Inside a dry tube of 186 mm bore, an electronics tray must hang on the tube's end cap, so that cap and tray draw out as one. Design the piece between them. Positions are from the tube's axis.

- Cap: a flat annular face, 156 mm inside and about 186 mm outside, with four M4 threads at radius 85 mm, 50° above and below the horizontal on each side.
- Tray: a level deck 8 mm thick and 176 mm wide, centred on the axis, with M4 threads in its end edge 60 mm to each side.
- Wires from connectors all over the cap's recess run to both faces of the deck. Only a band 11 mm above and below the horizontal through the axis is free of connectors.
- Two tube fittings 10 mm across stand 14 mm out beyond the cap's annular face, 50 mm to each side of the axis and 46 mm below it. They must pass through this piece.
- A leak probe 10 mm across is glued on at the lowest point.
- The tray weighs about 6.2 kg, with its centre of mass about 250 mm away; once drawn out, only this piece holds it.
- Dry air; 40 a year.

A ring with one crossbar meets both neighbours and leaves two large openings for wires and the tube fittings. It is laser-cut from 6 mm 6061-T6 and drilled in a jig. It stays bare, since the room is dry.

The outside is 185 mm, 0.5 mm clear of the tube all round. The inside is 156 mm, like the cap's recess, and the bar lies in the free band, so no connector is covered. The rim is 14.5 mm wide, which takes the M4 holes and the 10 mm probe.

The bar is 14 mm high, twice an M4 screw head. Drawn out, the tray loads it with 6.2 × 9.81 × 0.25 = 15.2 N m. Each half of the bar is twisted by 7.6 N m, about 60 MPa. The two deck screws work on a lever of only 4 mm, half the deck's thickness, and take about 1,900 N each. That is acceptable for stainless M4, but the tray's free end should rest on the bench during work.

CAD program (FreeCAD, mm):

```python
"""Tray ring."""

import math

import FreeCAD as App
import Part
from FreeCAD import Vector

CLEAR = {3: 3.4, 4: 4.5, 5: 5.5, 6: 6.6, 8: 9}
THIN = 6
CENTRE_RECESS = 156
TRAY_SCREW_R = 85
RING_D = 185
TRAY_SCREW_X = (-60, 60)


def polar(r, angle):
    return r * math.cos(math.radians(angle)), r * math.sin(math.radians(angle))


TRAY_SCREWS = [polar(TRAY_SCREW_R, a) for a in (50, 130, 230, 310)]
TRAY_RING_HOLES = [
    Part.makeCylinder(CLEAR[4] / 2, THIN + 2, Vector(x, y, -1))
    for x, y in TRAY_SCREWS + [(x, 0) for x in TRAY_SCREW_X]
]


def tray_ring():
    ring = Part.makeCylinder(RING_D / 2, THIN)
    ring = ring.cut(Part.makeCylinder(CENTRE_RECESS / 2, THIN + 2, Vector(0, 0, -1)))
    length, width = CENTRE_RECESS + 4, 14
    bar = Part.makeBox(length, width, THIN, Vector(-length / 2, -width / 2, 0))
    return ring.fuse(bar).removeSplitter()


result = tray_ring().cut(TRAY_RING_HOLES)
Part.show(result)
```
